- Absorbs noise round the motor of a vacuum blower, inside its round can.
- Datum: the can's front face, on the blower's axis, measured aft.
- Can: 108 mm bore, closed by an end wall at 123 mm.
- The fan's outlet face is at 54 mm. Its 14 mm ports lie on an 87 mm circle.
- Motor case: 70 mm diameter.
- Air leaves through a ring in the end wall, between 70 and 92 mm diameter, which must stay open.
- The motor's terminal is 16 mm wide, at 102 mm, and its lead runs straight out to the can's wall.
- Warm, moving air with some carbon dust.
- 20 a year, one for each robot.

The end wall's air ring sets the thickness. Foam of 8 mm in the 108 mm bore leaves 92 mm inside, so it lines the can without covering the outlet. Between foam and motor, π(46² - 35²) = 2,800 mm² stays open.

The fan's ports reach 50.5 mm from the axis, further out than the foam's inner face. The foam therefore starts at 62 mm, and the 8 mm behind the ports lets the air turn inward. It ends at the end wall, 61 mm further on.

A flat strip cut from sheet and curled into the can needs no mould. It covers 330°. The remaining 30° leave a gap of about 24 mm at the inner face, wide enough for the 16 mm terminal and its lead. The blower can go in or out without threading its lead through the foam.

The model, in build123d:

```python
"""Silencer. Its ends leave a gap for the motor's lead."""

import math
from build123d import *

SQUEEZED = 4
CAN_D = 114
CAN_WALL = 3
FAN_L = 50
BLOWER_L = 115
LINER_T = 8
LINER_GAP = 30


def outline(points, radii=None, plane=Plane.XY):
    """A polygon; radii rounds the corners that it names by their index."""
    area = sum(a[0] * b[1] - a[1] * b[0] for a, b in zip(points, [*points[1:], points[0]]))
    with BuildSketch(plane) as sketch:
        Polygon(*(points if area > 0 else points[::-1]), align=None)
        for radius in set((radii or {}).values()):
            vertices = sketch.vertices()
            fillet([min(vertices, key=lambda v: math.dist((v.X, v.Y), points[k])) for k in radii if radii[k] == radius], radius)
    return sketch.sketch


def rectangle(x0, x1, y0, y1, r=0, plane=Plane.XY):
    return outline([(x0, y0), (x1, y0), (x1, y1), (x0, y1)], dict.fromkeys(range(4), r) if r else None, plane)


CAN_L, CAN_BORE = BLOWER_L + 2 * SQUEEZED, CAN_D - 2 * CAN_WALL

r = CAN_BORE / 2
with BuildPart() as p:
    revolve(rectangle(r - LINER_T, r, FAN_L + 12, CAN_L, plane=Plane.XZ).rotate(Axis.Z, LINER_GAP / 2 - 90), Axis.Z, 360 - LINER_GAP)

result = p.part
```
